A belt drive needs a roller that presses on the back of its toothed belt, 500 a year. The belt is 20 mm wide, runs at 8 m/s in both directions and bends by about 51° round the roller. Each strand is set to 150 N and can reach 291 N at peak torque.

The roller turns on two 688 bearings, 8 x 16 x 5 mm, on a journal that does not turn. The journal sits on an eccentric, which is swung to tension the belt and then locked. The bearings' outer faces are 21 mm apart. Take the front one as datum: the belt lies from 0.5 to 20.5 mm, and a fixed plate stands 1.5 mm in front. The nearest wall of the case is 17.8 mm from the journal's axis as set; a belt 1 mm shorter brings the axis about 1.2 mm nearer to it. Dry, indoors, 0 to 50 °C.

The load on the roller is 2 x 291 x sin 25.5° = 250 N at the peak, or 125 N a bearing, which is light. The belt bends backwards here, so the roller should be as large as the case allows. At 32 mm across it clears the wall by 1.8 mm, which leaves 0.6 mm with a belt 1 mm shorter, and turns at about 4,500 rpm.

It is turned from stainless 303 bar, which needs no coating under the belt. The length is 22 mm, 1 mm more than the belt on each side, and the front end still clears the plate by 1 mm.

A seat at each end is bored 5.5 mm deep and 0.012 mm under the bearing's 16 mm, because the outer rings turn with the roller. The rib left between the seats, 13.5 mm in bore, stops both bearings and sets their distance. Each seat is 0.5 mm deeper than a bearing is wide, so the rings lie below the ends.

The part in CadQuery (millimetres):

```python
"""Tensioner roller. z = 0 is its front end, 0.5 mm in front of the front bearing's outer face; Z points to the rear."""

import cadquery as cq

RING_PRESS = 0.012
EDGE = 0.5  # chamfer on the outer edges
BELT_W = 20
ROLLER_D = 32
ROLLER_L = BELT_W + 2
ROLLER_RIB_D = 13.5
IDLER_D = 16
IDLER_W = 5
IDLER_SPAN = BELT_W + 1
ROLLER_SEAT_D, ROLLER_SEAT_L = IDLER_D - RING_PRESS, IDLER_W + (ROLLER_L - IDLER_SPAN) / 2


result = (
    cq.Workplane("XY")
    .circle(ROLLER_D / 2)
    .extrude(ROLLER_L)
    .faces("<Z or >Z")
    .edges()
    .chamfer(EDGE)
    .faces(">Z")
    .workplane(origin=(0, 0, ROLLER_L))
    .cboreHole(ROLLER_RIB_D, ROLLER_SEAT_D, ROLLER_SEAT_L)
    .faces("<Z")
    .workplane(origin=(0, 0, 0))
    .hole(ROLLER_SEAT_D, ROLLER_SEAT_L)
    .faces("<Z or >Z")
    .edges(cq.selectors.RadiusNthSelector(0))
    .chamfer(0.3)
)
```
